Front panel of a vacuum oven's control column; it holds all controls. x is negative to the left of the oven's wall, z up from the bench.

- Column inside: x -122.8 to 0, z 16.2 to 423.8. The panel enters from the right, before the column is mounted.
- Three M4 weld studs on the column's left wall, 12.5 mm behind the panel's face, z 70, 222, 345; each has a foot 5.5 mm across and 1 mm high. An M4 screw comes through the floor at x -20, at the same depth.
- Two nuts of the column's side cover on the same wall, 7.9 mm across and 2 mm high, 14.5 mm behind the panel's face, z 24 and 416.
- Valves: M16 at (-38, 375), M12 at (-84, 375).
- Gauge body 52 mm at (-58, 322).
- Display window 37 × 19 mm at (-58, 251), glued from the front.
- Two keys at (-66.5, 229.5) and (-49.5, 229.5), pressed through a front film.
- Circuit board behind, four fixings 62 × 52 mm apart, centred at (-58, 246).
- Switch body 21.7 × 28.2 mm at (-74, 192).
- Thermostat M10 at (-69, 141), with a 3 mm peg 14 mm to its left; reset M10 at (-31, 157).
- Lamps 8 mm at (-35, 192) and (-31, 120).
- M4 earth stud welded to the panel's back at (-58, 70); the switch, lamps, thermostat and reset carry 230 V.
- Dry, warm; 400 a year.

The column is dry inside, so coated mild steel serves and costs less than stainless. The sheet is DC01, 1.5 mm, laser cut, bent and powder coated. The earth stud, a separate part that the program doesn't draw, is welded on before coating and its thread masked, because powder would insulate it.

A 20 mm flange on the left carries three 6.5 mm holes for the M4 studs. The studs' 5.5 mm feet leave 1 mm of play in them, which lets the panel be squared up before the nuts are tightened. A second flange at the bottom takes the floor screw in a clinch nut. The right edge has only a 9 mm flange, for stiffness.

Round holes are 0.3 mm larger than the valves, gauge, lamps and bushes. The thermostat's peg has its own hole, so turning the knob can't turn the body.

The display opening is 33 × 15 mm, which leaves a 2 mm ledge for gluing the window. Over the keys a 40 × 20 mm slot lets the front film flex.

The part in FreeCAD (millimetres):

```python
"""Control panel."""

import FreeCAD as App
import Part
from FreeCAD import Vector

LEFT = Vector(-1, 0, 0)
UP = Vector(0, 0, 1)
T = 1.2
PANEL_T = 1.5
FILM = 0.5
RELIEF = 0.5
GAP = 0.3
CLINCH = 5.4
HEIGHT = 410
FOOT = 15
LIP = 16
TOP = FOOT + HEIGHT
FLOOR = FOOT + T
COLUMN = 124
PANEL_Y = 50
STEEL_Y = PANEL_Y + FILM
PANEL_FIX_Y, PANEL_STUDS, PANEL_SCREW_X = 63, (70, 222, 345), -20
PANEL_X = -58
VENT, VACUUM, GAUGE, DISPLAY = (-84, 375), (-38, 375), (PANEL_X, 322), (PANEL_X, 251)
FILTER, KEYS = (37, 19, FILM), [(PANEL_X + u, 229.5) for u in (-8.5, 8.5)]
SWITCH, LIMIT, GREEN, RESET, RED = (-74, 192), (-69, 141), (-35, 192), (-31, 157), (-31, 120)
LEDGE = 2
LIMIT_PEG = (-14, 0)  # keeps the thermostat from turning
BOARD_Z = 246
BOARD_HOLES = [(u, v) for u in (-31, 31) for v in (-26, 26)]
LARGE = 10
SMALL = 6
VACUUM_VALVE, VENT_VALVE = (LARGE, 22, 16, 8), (SMALL, 16, 12, 6)  # tube, body, bonnet thread, stem


def block(x, y, z):
    return Part.makeBox(x[1] - x[0], y[1] - y[0], z[1] - z[0], Vector(x[0], y[0], z[0]))


def pierce(d, way, points):
    return [Part.makeCylinder(d / 2, 7, Vector(*p) - way * 3.5, way) for p in points]


def folded(near, far, along):
    """Bent sheet: near traces the outside of the bends, far the inside."""
    strip = Part.Face(Part.makePolygon(near + far[::-1] + near[:1])).extrude(along)
    for corners, r in ((far[1:-1], PANEL_T), (near[1:-1], 2 * PANEL_T)):
        middles = [p + along * 0.5 for p in corners]
        bends = [s for s in strip.Edges if any(s.CenterOfMass.isEqual(m, 0.001) for m in middles)]
        strip = strip.makeFillet(r, bends)
    return strip


def round_hole(x, z, d):
    return Part.makeCylinder(d / 2, 2 * PANEL_T, Vector(x, PANEL_Y, z), Vector(0, 1, 0))


def window(x, z, width, height):
    return Part.makeBox(width, 2 * PANEL_T, height, Vector(x - width / 2, PANEL_Y, z - height / 2))


def slot(x, z, width, height):
    r = height / 2
    u = width / 2 - r
    a, b = Vector(x - u, PANEL_Y, z - r), Vector(x + u, PANEL_Y, z - r)
    c, d = Vector(x + u, PANEL_Y, z + r), Vector(x - u, PANEL_Y, z + r)
    outline = Part.Wire([
        Part.LineSegment(a, b).toShape(),
        Part.Arc(b, Vector(x + u + r, PANEL_Y, z), c).toShape(),
        Part.LineSegment(c, d).toShape(),
        Part.Arc(d, Vector(x - u - r, PANEL_Y, z), a).toShape(),
    ])
    return Part.Face(outline).extrude(Vector(0, 2 * PANEL_T, 0))


def control_holes():
    holes = [
        round_hole(*at, d + 0.3)
        for at, d in ((VENT, VENT_VALVE[2]), (VACUUM, VACUUM_VALVE[2]), (GAUGE, 52), (LIMIT, 10), (GREEN, 8), (RED, 8), (RESET, 10))
    ]
    holes.append(window(*SWITCH, 22, 28.5))
    return holes


e, edge = 2 * PANEL_T + RELIEF, STEEL_Y + 20
side, inside = T - COLUMN, STEEL_Y + PANEL_T

# front with its two side flanges
z = FLOOR + e
front = folded(
    [Vector(side, edge, z), Vector(side, STEEL_Y, z), Vector(-GAP, STEEL_Y, z), Vector(-GAP, STEEL_Y + 9, z)],
    [Vector(side + PANEL_T, edge, z), Vector(side + PANEL_T, inside, z),
     Vector(-GAP - PANEL_T, inside, z), Vector(-GAP - PANEL_T, STEEL_Y + 9, z)],
    Vector(0, 0, TOP - T - e - z),
)

# bottom flange
x = side + e
bottom = folded(
    [Vector(x, STEEL_Y, FLOOR + 20), Vector(x, STEEL_Y, FLOOR), Vector(x, edge, FLOOR)],
    [Vector(x, inside, FLOOR + 20), Vector(x, inside, FLOOR + PANEL_T), Vector(x, edge, FLOOR + PANEL_T)],
    Vector(-GAP - e - x, 0, 0),
)
panel = front.fuse(bottom).removeSplitter()

for z in ((FOOT, FOOT + LIP), (TOP - LIP, TOP)):  # clears the side cover's nuts
    panel = panel.cut(block((-COLUMN, side + e), (STEEL_Y, edge), z))

holes = control_holes()
# leaves a ledge behind the window
holes.append(window(*DISPLAY, FILTER[0] - 2 * LEDGE, FILTER[1] - 2 * LEDGE))
holes.append(round_hole(LIMIT[0] + LIMIT_PEG[0], LIMIT[1] + LIMIT_PEG[1], 3.3))
holes.append(slot(PANEL_X, KEYS[0][1], 40, 20))  # the overlay flexes over this opening
holes += [round_hole(PANEL_X + u, BOARD_Z + v, 4.2) for u, v in BOARD_HOLES]
holes += pierce(6.5, LEFT, [(side, PANEL_FIX_Y, z) for z in PANEL_STUDS])
holes += pierce(CLINCH, UP, [(PANEL_SCREW_X, PANEL_FIX_Y, FLOOR)])

result = panel.cut(holes).removeSplitter()
Part.show(result)
```
